Midway in a servo's gear train, this wheel takes 0.12 N m at stall from a pinion of 14 teeth, module 0.3, shift +0.4, on a centre distance of 9.6 mm, and passes it to a steel pinion on its own axis, whose 12 module-0.4 teeth, also of shift +0.4, are cut down to 5.1 mm over a stub from 0 to 2.7. Heights are from the fixed thrust face under that stub: the driving teeth span −3.5 to −0.8; a fixed hood round the axis is 7.0 across up to −1.9 and 4.4 up to 0; on the driving axis other gears sweep below −3.2, a 7.4 mm pinion fills −0.8 to 3.4, and a 14.9 mm wheel starts at 3.4. The gear floats up by as much as 0.3, and 50,000 a year are wanted.

The driving teeth lie below the thrust face and the steel pinion above it, with a fixed hood in between. So the wheel becomes a cup: a toothed rim at the bottom, and a tall hub that reaches over the hood to the stub.

The rim has 50 teeth and is 1.6 mm thick, from −3.0 to −1.4, which keeps it under the neighbouring pinion even when it floats. At 0.12 / 0.0075 = 16 N on the tooth, stress is about 16 / (1.6 × 0.3 × 0.3) = 111 MPa, which suits light 7075 aluminium.

The hollow is 7.6 across, 0.3 clear of the hood all round. The hub is 10.4 outside and passes the neighbouring pinion by 0.7. It then steps down to 7.4 round the stub and ends at 2.7, under the next wheel. A broached hole with the pinion's own tooth form grips 2.6 mm of stub. The hub is narrower than the tooth roots, so the hob runs past it. Hard anodising protects the teeth.

The model, in CadQuery:

```python
"""Second wheel. z = 0 is its underside, 3.0 below the thrust face."""

import math
import cadquery as cq

STAGES = [(0.3, 12, 52), (0.3, 14, 50), (0.4, 12, 36), (0.5, 12, 31)]
SHIFT, BACKLASH, PRESSURE_ANGLE = 0.4, 0.025, 20  # pinions are shifted out, and wheels in; the backlash comes off the pinions
FINE_MODULE = STAGES[0][0]  # the wheels of these fast stages give as much backlash again, for the scatter of the moulded seats
WHEEL_H = {1: 1.2, 2: 1.6, 3: 2.2}
STUB_D = {1: 4.4, 2: 5.1, 3: 6.3}
HUB_STEPS = [(10.4, 4.1), (7.4, 5.7)]  # gear 2's tall hub: diameter, and height from the wheel's underside
HUB_ROOM_D, HUB_ROOM_H = 7.6, 3.1  # its hollow over the hood
PRESS = 0.03
CHAMFER = 0.2


def tip_d(module, teeth, shift):
    return module * (teeth + 2 + 2 * shift)


def thinning(module, shift):
    """What is taken off a tooth for backlash; the aluminium teeth of the two loaded stages stay full."""
    return BACKLASH if shift > 0 or module == FINE_MODULE else 0.0


def pinion_teeth(n):
    """Module, teeth and shift of the pinion of gear n; 0 is the motor's."""
    return STAGES[n][0], STAGES[n][1], SHIFT


def wheel_teeth(n):
    """Module, teeth and shift of the wheel of gear n; 4 is the output's."""
    return STAGES[n - 1][0], STAGES[n - 1][2], -SHIFT


def polar(r, angle):
    return r * math.cos(angle), r * math.sin(angle)


def toothed(module, teeth, shift, topped=None):
    """Involute teeth, the first on +x; topped is the diameter that their tips are cut down to."""
    pitch_r, alpha = module * teeth / 2, math.radians(PRESSURE_ANGLE)
    base_r, root_r = pitch_r * math.cos(alpha), pitch_r - module * (1.25 - shift)
    tip_r, foot_r = (topped or tip_d(module, teeth, shift)) / 2, max(base_r, root_r)
    thickness = module * (math.pi / 2 + 2 * shift * math.tan(alpha)) - thinning(module, shift)
    step = 2 * math.pi / teeth

    def flank(r, tooth, side):
        roll = math.acos(min(base_r / r, 1))
        half = thickness / (2 * pitch_r) + math.tan(alpha) - alpha - math.tan(roll) + roll
        return polar(r, tooth * step + side * half)

    mid_r = (foot_r + tip_r) / 2
    outline = cq.Workplane("XY").moveTo(*flank(root_r, 0, -1))
    for k in range(teeth):
        if foot_r > root_r:
            outline = outline.lineTo(*flank(foot_r, k, -1))
        outline = (
            outline.threePointArc(flank(mid_r, k, -1), flank(tip_r, k, -1))
            .threePointArc(polar(tip_r, k * step), flank(tip_r, k, 1))
            .threePointArc(flank(mid_r, k, 1), flank(foot_r, k, 1))
        )
        if foot_r > root_r:
            outline = outline.lineTo(*flank(root_r, k, 1))
        outline = outline.threePointArc(polar(root_r, (k + 0.5) * step), flank(root_r, k + 1, -1))
    return outline.close()


def stub_hole(n):
    return toothed(*pinion_teeth(n), topped=STUB_D[n] - PRESS)


wheel = toothed(*wheel_teeth(2)).extrude(WHEEL_H[2])
for d, height in HUB_STEPS:
    hub = cq.Workplane("XY").circle(d / 2).extrude(height).faces(">Z").edges().chamfer(CHAMFER)
    wheel = wheel.union(hub)
wheel = wheel.cut(cq.Workplane("XY").circle(HUB_ROOM_D / 2).extrude(HUB_ROOM_H))
wheel = wheel.cut(stub_hole(2).extrude(HUB_STEPS[-1][1]))

result = wheel
```
